Between a motor and a robot's tool shaft runs an intermediate shaft, and this is its driven pulley. The shaft is 7.98 mm thick, with two flats 0.5 mm deep at right angles. Datum is the lower face of the bearing's inner ring (12.5 mm outside) above the pulley; the bearing's holder reaches 2 mm below it and has an 18 mm hole round the shaft. A 3 mm pitch GT belt, 9 mm wide, runs between 6.5 and 15.5 mm below the datum, and comes from a 16-tooth pinion with flanges at a ratio of 3:1. A second pulley on the same shaft begins 17 mm below. Torque reaches 1.6 N m at 1,450 rpm, both ways and without play. 1,000 a year.

Three to one from 16 teeth makes 48, or 45.1 mm across the tips. The toothed rim is 10 mm high for the 9 mm belt, and has no flanges because the pinion's guide it.

There is no height for a clamping boss: one side has 1 mm to the next pulley, the other 4 mm to the bearing's holder. Two M4 set screws therefore go in radially through the toothed rim itself and sink below the belt. They bear on the shaft's flats, 3.5 mm from the axis, where 1.6 N m is about 460 N.

A slim neck, 11 mm across and 6 mm long, reaches up through the holder's hole to the bearing. It touches only the inner ring and sets the pulley's height without a loose spacer.

The blank is turned from 6061 and its 8.02 mm bore reamed in the same chucking, so the teeth run true. The grooves are milled to the belt's teeth without play.

The model, in CadQuery:

```python
"""Idler pulley. Its z = 0 is the toothed rim's lower face, 16 mm below the datum at the bearing's inner ring; the neck points up."""

import math
import cadquery as cq

LEAD_IN = 0.5

SEAT = 10
BELT_PITCH = 3
PITCH_LINE = 0.38
TOOTH_D = 1.8
TOOTH_H = 1.14
FLARE_D = 3
FLARE_DEPTH = 0.55
IDLER_TEETH = 48
PULLEY_H = 10
HIGH_BELT = 32.5
SPACER_H = 36
PLATE_Z = SEAT + SPACER_H
BEARING_BORE = 8
HOLDER_LIP = 2
IDLER_HUB_D = 11
IDLER_BORE = 8.02
TAP_D = 4


def tip_radius(teeth):
    return BELT_PITCH * teeth / (2 * math.pi) - PITCH_LINE


def grooves(teeth, d, depth, height):
    """A 3GT pulley's grooves, or the flares at their mouths."""
    return (
        cq.Workplane("XY")
        .polarArray(tip_radius(teeth) - depth + d / 2, 180 / teeth, 360, teeth)
        .circle(d / 2)
        .extrude(height)
    )


IDLER_PULLEY_H = PLATE_Z + HOLDER_LIP - HIGH_BELT + 0.5

r, bore, c = tip_radius(IDLER_TEETH), IDLER_BORE / 2, LEAD_IN

# Outline of (radius, z) points, revolved about the upright axis
pulley = (
    cq.Workplane("XZ")
    .polyline([
        (bore, 0),
        (r, 0),
        (r, PULLEY_H),
        (IDLER_HUB_D / 2, PULLEY_H),
        (IDLER_HUB_D / 2, IDLER_PULLEY_H),
        (bore + c, IDLER_PULLEY_H),
        (bore, IDLER_PULLEY_H - c),
    ])
    .close()
    .revolve(360, (0, 0, 0), (0, 1, 0))
)

pulley = pulley.cut(grooves(IDLER_TEETH, TOOTH_D, TOOTH_H, PULLEY_H))
pulley = pulley.cut(grooves(IDLER_TEETH, FLARE_D, FLARE_DEPTH, PULLEY_H))

# Two tapped holes at right angles, for set screws on a shaft's flats; threads stand at their major diameter
tap_start = BEARING_BORE / 2 - 0.6
tap = (
    cq.Workplane("YZ", origin=(tap_start, 0, PULLEY_H / 2))
    .circle(TAP_D / 2)
    .extrude(r + 0.3 - tap_start)
)
pulley = pulley.cut(tap).cut(tap.rotate((0, 0, 0), (0, 0, 1), 90))

result = pulley
```
